- Link between the shoulder and elbow drives of a handling arm, axes parallel, 600 mm apart. 300 a year.
- Datum plane: both drives' output faces. "Behind" is away from the drives.
- Shoulder output: 116 mm spigot 6 high, nine M10 on a 92 circle. Elbow: 96 mm, 6 high, nine M8 on 76. Both sets stand in threes 24 degrees apart, centred 60, 180 and 300 degrees from the shoulder-to-elbow line. One 8 mm locating pin each, at 60 degrees on the rod's side, 30 and 25 mm from the axis.
- A journal's 96 mm flange seats 18 mm behind the elbow output, on the same M8 screws.
- A 104 x 76 mm conduit guard sits 30 mm behind the plane, 280 mm from the shoulder, on three M6; the middle one also holds a conduit clip. The shoulder drive is greased through an M10x1 plug on its axis. A 10 mm gauge rod in a notch sets each drive's zero.
- A 20 mm rod runs parallel on the side to which the link swings back, 28 mm behind the plane, and comes within 91 mm of the axes' line.
- Two fixed 32 mm buffers, 112 mm from the shoulder, stand 13 to 35 mm before the plane; their pins' 20 mm heads reach to 9 mm. One stands above the shoulder, 14 degrees back of plumb, the other below it, 24 degrees forward of plumb. They end travel at 41 degrees back and 86 forward.
- It carries a 16 mm elbow stop pin, 102 mm from the elbow, 18 degrees off the line to the shoulder on the side away from the rod: 8.5 kN.
- Peak torques: 1029 N m shoulder, 612 elbow. Sideways: 400 N, 740 mm beyond the elbow.

The sideways load governs, because the tool's sway comes largely from this link. I want a deep section in a stiff material, and one that a foundry can make without a core. That leads to a ductile iron channel, open toward the drives.

Its floor lies in the datum plane. At mid-length the back is at least 26 mm thick at its crown, and two flanges about 20 mm thick reach 40 mm forward. There 400 N x 1.05 m gives roughly 13 MPa, so the metal is there for stiffness.

The hubs have radii of 86 and 74 mm. The rod's edge comes within 81 mm of the axes' line, and closer if a buffer gives way, so both hubs are stepped down beyond 66 mm, which leaves 6 mm under the rod.

A cast sector on the shoulder hub reaches 30 mm before the plane and meets both buffers. The elbow stop pin gets a bored seat 26 mm deep, so that its thread takes no bending. Both hubs are bored in one holding to keep the axes parallel.

CAD program (CadQuery, mm):

```python
"""Upper arm.

x runs from the shoulder (J2) to the elbow (J3), y toward the rod's side, z away from the drives.
The datum plane, in which both drives' output faces lie, is z = 82. A carrier is a drive's output.
"""

import math
import cadquery as cq

PITCH = {6: 1, 10: 1.5}
CLEAR = {8: 9, 10: 11}
SINK = {10: 17.5}
LEAD = 0.8
STOCK = 3  # on the machined faces of castings
DRAFT = 1.5
DRILL_POINT = 140


def polar(r, angle, at=(0, 0)):
    return at[0] + r * math.cos(math.radians(angle)), at[1] + r * math.sin(math.radians(angle))


def mirrored(spots):
    """The same spots on a face that looks the other way."""
    return [(x, -y) for x, y in spots]


def top(z, x=0, y=0):
    return cq.Plane((x, y, z), (1, 0, 0), (0, 0, 1))


def under(z, x=0, y=0):
    return cq.Plane((x, y, z), (1, 0, 0), (0, 0, -1))


# sets of holes: kind, face, spots, steps (diameter, depth)
def tapped(face, spots, m, depth, pitch=None, core=None):
    pitch = pitch or PITCH[m]
    return "tap", face, spots, ((m, depth), (round(m - pitch + 0.01, 1), core or depth + 3 * pitch))


def drilled(face, spots, *steps):
    return "drill", face, spots, steps


def reamed(face, spots, d, depth, beyond=2):
    return "ream", face, spots, ((d, depth), (d - 0.2, depth + beyond))


def bored(face, *steps, spots=((0, 0),)):
    return "bore", face, spots, steps


def notch(face, r, angle, width, depth):
    place = face.location * cq.Location((0, 0, 0), (0, 0, 1), angle) * cq.Location((r, 0, 0))
    return cq.Plane(place), width, depth


UPPER_LENGTH = 600
J2_BACK = 40
J2_FORWARD = 85
GAUGE = 10  # a rod of this diameter in the notches sets the zeros of J2 and J3
J2_GEAR = dict(carrier=116, bolt_pcd=92, spread=24, dowel_r=30)
J3_GEAR = dict(carrier=96, bolt_pcd=76, spread=24, dowel_r=25)
CARRIER_PILOT = 6
CARRIER_DOWEL, DOWEL_SHANK, DOWEL_ANGLE = (6, 16), 8, 60
PLUG_THREAD = (10, 8, 1)  # grease plugs DIN 906 M10x1
STOP_D = 16
STOP_THREAD = (10, 12)
ELBOW_PIN_SEAT = 26  # depth of its seat
BUFFER_D, LUG_R = 32, 18


def stop_socket(name, face, seat):
    """The seat takes a stop pin's bending; the thread only keeps it in."""
    return {f"{name} seat": bored(face, (STOP_D, seat)),
            name: tapped(face, [(0, 0)], STOP_THREAD[0], seat + STOP_THREAD[1] + 3)}


def carrier_spots(g):
    return [polar(g["bolt_pcd"] / 2, a + k * g["spread"]) for a in (60, 180, 300) for k in (-1, 0, 1)]


def dowel_spot(g):
    return polar(g["dowel_r"], DOWEL_ANGLE)


def dowel_hole(g, floor, beyond=0):
    """In the floor of a carrier's seat, which looks down."""
    return reamed(floor, mirrored([dowel_spot(g)]), DOWEL_SHANK, CARRIER_DOWEL[1] / 2, beyond)


J2_STOPS = (76, 246)
J2_ZERO_R = 92
ARM_FACE, ARM_BACK, ARM_PARTING, ARM_HUBS = 76, 112, 87, (86, 74)
ARM_ROWS = [(x, -half, half, z0, z1, n0, n1, ARM_PARTING) for x, half, z0, z1, n0, n1 in (
    (-84, 84, 79, 111, 7, 7), (10, 83, 79, 118, 7, 4), (70, 72, 79, 129, 7, 2.6), (126, 57, 77, 134, 7, 2.2),
    (175, 48, 48, 126, 7, 2.3), (230, 44, 42, 113, 7, 3), (290, 42, 42, 108, 7, 3.4), (380, 42, 42, 110, 7, 3.2),
    (445, 43, 50, 116, 7, 2.6), (500, 49, 73, 119, 7, 2.8), (560, 66, 79, 116, 7, 5), (595, 72, 79, 111, 7, 7),
    (672, 72, 79, 111, 7, 7))]
ARM_WEB, ARM_CHANNEL = 82, (104, 510, 42)
ARM_CROWN, J2_SINK = (116, 130), 14  # diameter and z of the shoulder hub's faced back; its screws' counterbores
GUARD_X, GUARD_PAD, GUARD_SPOTS = 280, 112, [(-36, -17), (36, -17), (0, 0)]  # the last also holds the clip
J2_DOG = (90 + J2_FORWARD - J2_STOPS[0] + 9, 450 - J2_BACK - J2_STOPS[1] - 9, 96, 124, 52)
ROD_RELIEF = (66, 94)  # y and z of the step in both hubs that leaves the rear rod 6 degrees of overrun
J3_STOP_R, J3_STOP_ANGLE, J3_ZERO_R = 102, 198, 72
J3_STOP = polar(J3_STOP_R, J3_STOP_ANGLE, (UPPER_LENGTH, 0))
JOURNAL_FLANGE, JOURNAL_SEAT = (96, 14), 100
ARM_HOLES = {
    "carrier 2": bored(under(ARM_FACE), (J2_GEAR["carrier"], CARRIER_PILOT), (24, CARRIER_PILOT + 9)),
    "carrier 3": bored(under(ARM_FACE, UPPER_LENGTH), (J3_GEAR["carrier"], CARRIER_PILOT), (24, CARRIER_PILOT + 9)),
    "dowel 2": dowel_hole(J2_GEAR, under(ARM_FACE + CARRIER_PILOT)),
    "dowel 3": dowel_hole(J3_GEAR, under(ARM_FACE + CARRIER_PILOT, UPPER_LENGTH)),
    **stop_socket("J3 stop", under(ARM_FACE, *J3_STOP), ELBOW_PIN_SEAT),
    "screws 2": drilled(top(ARM_CROWN[1]), carrier_spots(J2_GEAR), (SINK[10], J2_SINK), (CLEAR[10], ARM_CROWN[1] - ARM_FACE - 4)),
    "fill 2": tapped(top(ARM_CROWN[1]), [(0, 0)], PLUG_THREAD[0], 10, PLUG_THREAD[2], core=42),
    "journal": bored(top(ARM_BACK, UPPER_LENGTH), (JOURNAL_FLANGE[0], ARM_BACK - JOURNAL_SEAT)),
    "screws 3": drilled(top(JOURNAL_SEAT, UPPER_LENGTH), carrier_spots(J3_GEAR), (CLEAR[8], JOURNAL_SEAT - ARM_FACE - 4)),
    "guard": tapped(top(GUARD_PAD, GUARD_X), GUARD_SPOTS, 6, 12),
}
ARM_ZEROS = [notch(under(53), J2_ZERO_R, 90, GAUGE, 24), notch(under(ARM_FACE, UPPER_LENGTH), J3_ZERO_R, 0, GAUGE, 16)]
GUARD = (104, 76, 32)


def outline(points):
    """A closed outline through (x, y) or (x, y, corner radius)."""
    sketch = cq.Sketch().polygon([p[:2] for p in (*points, points[0])])
    for x, y, r in (p for p in points if len(p) > 2):
        sketch = sketch.vertices(cq.selectors.NearestToPointSelector((x, y, 0))).fillet(r).reset()
    return sketch


def spun(*points):
    """A body of revolution about z through (r, z) or (r, z, corner radius)."""
    return cq.Workplane("XZ").placeSketch(outline(points)).revolve(360, (0, 0, 0), (0, 1, 0))


def pad(sketch, up, down=0, edge=0, draft=DRAFT):
    """A drafted pad on both sides of its parting face, with rounded edges."""
    parting = cq.Workplane("XY").placeSketch(sketch)
    part = parting.extrude(up, taper=draft)
    if down:
        part = part.union(parting.extrude(-down, combine=False, taper=draft))
    if edge:
        part = part.faces("<Z or >Z" if down else ">Z").edges().fillet(edge)
    return part


def recess(sketch, depth, root=3, draft=7):
    """A pocket that widens from its floor, which has a rounded edge."""
    return cq.Workplane("XY").placeSketch(sketch).extrude(depth, taper=-draft).faces("<Z").edges().fillet(root)


def boss(r, up, down=0, edge=2, draft=DRAFT):
    """A round drafted boss that is widest at z = 0."""
    slope = math.tan(math.radians(draft))
    low = [(0, -down), (r - down * slope, -down, edge)] if down else [(0, 0)]
    return spun(*low, (r, 0), (r - up * slope, up, edge), (0, up))


def rounded_box(length, width, r):
    return cq.Sketch().rect(length, width).vertices().fillet(r).reset()


def cut_holes(body, *sets):
    """Takes sets of holes out of a body."""
    tools = []
    for kind, face, spots, steps in sets:
        mouth = steps[0][0] / 2
        lead = LEAD if kind == "bore" else 0
        profile, z = [(0, 0), (mouth + lead, 0)], -lead
        for d, depth in steps:
            profile += [(d / 2, z), (d / 2, -depth)]
            z = -depth
        point = 0 if kind == "bore" else steps[-1][0] / 2 / math.tan(math.radians(DRILL_POINT / 2))
        tool = spun(*dict.fromkeys(profile), (0, z - point)).val()
        tools += [tool.moved(face.location * cq.Location((x, y, 0))) for x, y in spots]
    return cq.Workplane(obj=body.val().cut(*tools))


def cut_face(body, plane, size, height=40):
    """Takes off what stands over a face: in a circle of that diameter, or a (length, width)."""
    face = cq.Workplane(plane)
    face = face.rect(*size) if isinstance(size, tuple) else face.circle(size / 2)
    return body.cut(face.extrude(height))


def cut_notches(body, *notches):
    for face, width, depth in notches:
        body = body.cut(cq.Workplane(face).workplane(offset=1).center(0.75 * width, 0)
                        .slot2D(2.5 * width, width).extrude(-depth - 1))
    return body


def section(x, y0, y1, z0, z1, n0, n1, mid, slope, count):
    """A link's outline across x: y0 to y1 wide at its parting mid, z0 to z1 high."""
    y, half, edges = (y0 + y1) / 2, (y1 - y0) / 2, []
    for high, n in ((z1 - mid, n1), (z0 - mid, n0)):
        lean = min(slope * abs(high), 0.6 * half)
        turns = [k * math.pi / 400 for k in range(401)]
        rise = [abs(math.sin(t)) ** (2 / n) if 0 < k < 400 else 0 for k, t in enumerate(turns)]
        fine = [cq.Vector(x, y + (half - lean * r) * math.copysign(abs(math.cos(t)) ** (2 / n), math.cos(t)), mid + high * r)
                for t, r in zip(turns, rise)]
        run = [0]
        for a, b in zip(fine, fine[1:]):
            run.append(run[-1] + (b - a).Length)
        points = [fine[0]]
        for k in range(1, count):
            s = run[-1] * k / count
            i = sum(length <= s for length in run) - 1
            points.append(fine[i] + (fine[i + 1] - fine[i]) * ((s - run[i]) / (run[i + 1] - run[i])))
        points.append(fine[-1])
        ways = [cq.Vector(0, -lean, way * high).normalized() * (run[-1] / count) for way in (1, -1)]
        edges.append(cq.Edge.makeSpline(points, tangents=ways, parameters=list(range(count + 1)), scale=False))
    return cq.Wire.assembleEdges(edges)


def barrel(row, depth):
    """Rows that close a link's end round its joint's axis."""
    x, y0, y1, z0, z1, n0, n1, mid = row
    shares = (0.12, 0.2, 0.3, 0.4, 0.5, 0.6, 0.7, 0.8, 0.87, 0.93, 0.97, 0.99, 1)
    return [(x + depth * (1 - math.sqrt(1 - f * f)), y0 * f, y1 * f,
             *(mid + (z - mid) * (1 - (1 - f) ** 4 * 1.3) for z in (z0, z1)), n0, n1, mid) for f in shares]


def even(rows):
    """Rows at even steps, on curves through the given ones."""
    steps = [math.hypot(b[0] - a[0], max(abs(v - u) for u, v in zip(a[1:5], b[1:5]))) for a, b in zip(rows, rows[1:])]
    rates = [[(v - u) / h for u, v in zip(a, b)] for a, b, h in zip(rows, rows[1:], steps)]
    slopes = [rates[0], *([2 * p * q / (p + q) if p * q > 0 else 0 for p, q in zip(a, b)] for a, b in zip(rates, rates[1:])),
              rates[-1]]
    out, count = [], min(max(round(sum(steps) / 15), 20), 44)
    for i in range(count):
        s, k = i * sum(steps) / (count - 1), 0
        while k < len(steps) - 1 and s > steps[k]:
            s, k = s - steps[k], k + 1
        t, h = s / steps[k], steps[k]
        out.append([(1 + 2 * t) * (1 - t) ** 2 * a + t * (1 - t) ** 2 * h * p + t * t * (3 - 2 * t) * b + t * t * (t - 1) * h * q
                    for a, b, p, q in zip(rows[k], rows[k + 1], slopes[k], slopes[k + 1])])
    return out


def link(rows, start, end, count=12):
    """A smooth link along x through rows (x, y0, y1, z0, z1, n0, n1, mid); start and end: radii of round ends.
    count: the spans of each half section; tight corners want more."""
    rows = even(barrel(rows[0], start) + rows[1:-1] + barrel(rows[-1], -end)[::-1])
    sides = [(rows[max(k - 1, 0)], rows[min(k + 1, len(rows) - 1)]) for k in range(len(rows))]
    steep = [min(math.hypot(1, abs(b[2] - a[2]) / (b[0] - a[0])), 4) for a, b in sides]
    wires = [section(*row, math.tan(math.radians(DRAFT)) * s, count) for row, s in zip(rows, steep)]
    return cq.Workplane(obj=cq.Solid.makeLoft(wires))


def shoulder_hub():
    """A dished hub, whose back rises to the crown of the arm."""
    (flat, high), r, low, slope = ARM_CROWN, ARM_HUBS[0], ARM_FACE - STOCK, math.tan(math.radians(DRAFT))
    return spun((0, low), (r - (ARM_PARTING - low) * slope, low, 5), (r, ARM_PARTING),
                (r - (ARM_BACK - ARM_PARTING) * slope, ARM_BACK, 8), (flat / 2, high + STOCK, 5), (0, high + STOCK))


def upper_arm_casting():
    first, last, inner, outer, low = J2_DOG
    x0, x1, width = ARM_CHANNEL
    channel = recess(cq.Sketch().slot(x1 - x0 - width, width), 45, 5, 3).rotate((0, 0, 0), (1, 0, 0), 180)
    elbow_hub = boss(ARM_HUBS[1], ARM_BACK + STOCK - ARM_PARTING, ARM_PARTING - ARM_FACE + STOCK, edge=5)
    guard_pad = pad(rounded_box(GUARD[0] + 4, 62, 8), GUARD_PAD + STOCK - ARM_PARTING - 1, edge=2)
    arm = (
        link(ARM_ROWS, ARM_HUBS[0] - 2, ARM_HUBS[1] - 2)
        .cut(channel.translate(((x0 + x1) / 2, 0, ARM_WEB)))
        .union(shoulder_hub())
        .union(elbow_hub.translate((UPPER_LENGTH, 0, ARM_PARTING)))
        .union(guard_pad.translate((GUARD_X, 0, ARM_PARTING + 1)))
    )
    # the foot of the guard's pad, on the link's curved back
    arm = (
        arm.edges(cq.selectors.BoxSelector((GUARD_X - 60, -40, 95), (GUARD_X + 60, 40, 120)))
        .filter(lambda e: e.geomType() not in ("LINE", "CIRCLE"))
        .fillet(3)
    )
    for x in (0, UPPER_LENGTH):
        arm = arm.cut(recess(rounded_box(200, 40, 5), 45).translate((x, ROD_RELIEF[0] + 20, ROD_RELIEF[1])))
    lug = boss(LUG_R, ARM_FACE + ELBOW_PIN_SEAT + STOP_THREAD[1] - ARM_PARTING, ARM_PARTING - ARM_FACE + STOCK)
    arm = arm.union(lug.translate((*J3_STOP, ARM_PARTING)))
    # the sector that meets the J2 buffers
    dog = [(*polar(r, a), 4) for r, a in ((inner, first), (outer, first), (outer + 1, (first + last) / 2),
                                          (outer, last), (inner, last), (inner, (first + last) / 2))]
    web = [polar(r, a) for r, a in ((70, first + 1), (outer - 6, first + 1), (outer - 4, (first + last) / 2),
                                    (outer - 6, last - 1), (70, last - 1))]
    return (
        arm.union(pad(outline(dog), 6, ARM_PARTING - low).translate((0, 0, ARM_PARTING)))
        .union(pad(outline(web), 5, 9).translate((0, 0, ARM_PARTING)))
        .union(pad(rounded_box(30, 11, 3), 10, ARM_PARTING - 53)
               .translate((0, -ARM_HUBS[0] - 1, ARM_PARTING)))  # zero mark, over the reducer
        .union(pad(rounded_box(44, 12, 3), 3, 28, edge=2).translate((268, 40, ARM_PARTING)))
        .union(pad(rounded_box(28, 26, 3), 3, 14, edge=2).translate((503, 45, ARM_PARTING)))
    )


arm = upper_arm_casting()
arm = cut_face(arm, under(ARM_FACE), 2 * ARM_HUBS[0] - 8, 30)
arm = cut_face(arm, under(ARM_FACE, UPPER_LENGTH), 2 * ARM_HUBS[1] + 2, 30)
arm = cut_face(arm, under(ARM_FACE, *J3_STOP), BUFFER_D + 10, 30)
arm = cut_face(arm, top(ARM_CROWN[1]), ARM_CROWN[0] + 10)
arm = cut_face(arm, top(ARM_BACK, UPPER_LENGTH), 2 * ARM_HUBS[1] + 4)
arm = cut_face(arm, top(GUARD_PAD, GUARD_X), (GUARD[0] + 10, 120))
arm = cut_holes(arm, *ARM_HOLES.values())
arm = cut_notches(arm, *ARM_ZEROS)

result = arm
```
